A rail car's box girder needs a lower flange between its two wheels. With the girder's centre as datum, two 15 mm side walls stand on it with their outer faces 270 mm apart. At 1,500 mm each way it meets the backs of two upright plates, each 100 mm wide and centred 140 mm either side of the centreline. A wheel 440 mm in diameter and 130 mm wide turns on the centreline at each end, its axle 1,625 mm out and 75 mm above the flange's upper face, so the wheel reaches in past the flange's end. Bending of the girder pulls the flange with up to 80 kN. The car works indoors in metal dust, and 120 flanges are made a year.

The wheel cuts into the space where this plate ends, so the ends are forked. At the flange's level the wheel reaches in to about 1,418 mm. I take the slot back to 1,385 mm, which leaves 33 mm, and make it 170 mm wide for 20 mm on each side of the wheel.

The plate is 380 mm wide. Each prong is then 105 mm wide and backs the whole 100 mm of its upright plate. It also leaves a 55 mm ledge outside each side wall for the fillet welds.

I laser-cut it from 20 mm S235, 3,000 mm long. The two prongs have 2 × 105 × 20 = 4,200 mm², so even the full 80 kN gives only 19 MPa there. The slot's inner corners have a 30 mm radius to keep a crack from starting.

CAD program (CadQuery, mm):

```python
"""Bottom flange."""

import cadquery as cq

AXLE_X = 1625
PLATE = 15
THICK = 20
BOTTOM_FLANGE_W = 380
WHEEL_SLOT_X, WHEEL_SLOT_W = 1385, 170
PAD_T = 8
SHIM_T = 2
HOUSING_R = 100  # from the axle to the face of its bearing housing
SEAT = HOUSING_R + SHIM_T + PAD_T  # from the axle to the near face of the upright plates, past shim and pad
KNEE_X = AXLE_X - SEAT - PLATE  # back of the upright plates

flange = cq.Workplane("XY").rect(2 * KNEE_X, BOTTOM_FLANGE_W).extrude(THICK)

# the wheel runs here
wheel_slots = (
    cq.Workplane("XY")
    .pushPoints([(-KNEE_X, 0), (KNEE_X, 0)])
    .rect(2 * (KNEE_X - WHEEL_SLOT_X), WHEEL_SLOT_W)
    .extrude(THICK)
    .edges("|Z")
    .fillet(30)
)

result = flange.cut(wheel_slots)
```
